Fuses and two plugs on our robot are reached through an opening in the top of its plastic shell, 170 x 134 mm with 18 mm corners. The shell is 3 mm thick and flat there. It needs a lid.

The catch is that a fixed tray hangs 12 mm above the shell. The tray has a window of 230 x 170 mm with 30 mm corners, centred over the opening, and the technician works through it. The lid has to come out the same way, without the tray being removed. Totes slide over the tray, so nothing may stand up into it.

Expect dust, dropped screws and the odd knock. One per robot, 300 robots a year.

The lid's size is caught between two openings: larger than the shell's and smaller than the tray's window. At 212 × 156 mm it overlaps the opening by 21 mm at the ends and 11 at the sides. It still lifts straight up through the window with 9 and 7 mm to spare. Its 26 mm corners follow the window's.

It is a flat blank of 1.5 mm DC01, laser-cut and powder coated. Steel at that thickness shrugs off a dropped tool, and with no bends it costs little more than its cutting.

Four M4 screws hold it, at 192 × 90 mm spacing. They sit in the wide end overlaps, 10 mm from the edge, where the shell has room for threaded inserts. Button heads add about 2 mm, so the whole stays well below the tray.

The inserts' flat heads stand 0.8 mm above the shell, and the lid rests on them. By itself, that leaves a slit of 0.8 mm all round, which lets dust in. So a strip of soft closed-cell foam, 5 mm wide and 2 mm thick, is stuck to the lid's underside round the opening, after coating. There is 6.5 mm for it between the opening and the insert heads. The screws squeeze it to 0.8 mm beside them, and where the lid bows up between them, the strip has 1.2 mm in hand to follow.

The model, in build123d:

```python
"""Service lid. x runs from the robot's middle, so the centre of the shell's opening is at x = 507, y = 0; z = 0 is the lid's underside."""

from build123d import *

CUT = Mode.SUBTRACT
FREE = {3: 3.4, 4: 4.5, 5: 5.5, 6: 6.6, 8: 9, 10: 11, 12: 13.5}
LID_X = 507
LID = (212, 156, 26)
LID_T = 1.5
LID_SCREWS = [(LID_X + u, v) for u in (-96, 96) for v in (-45, 45)]


def discs(d, points, mode=Mode.ADD):
    with Locations(*points):
        Circle(d / 2, mode=mode)


def holes(d, points):
    discs(d, points, CUT)


# After coating, a foam strip 5 wide and 2 thick is stuck to the underside, 15 in from the ends and 5 from the sides
with BuildPart() as lid:
    with BuildSketch():
        with Locations((LID_X, 0)):
            RectangleRounded(*LID)
        holes(FREE[4], LID_SCREWS)
    extrude(amount=LID_T)

result = lid.part
```
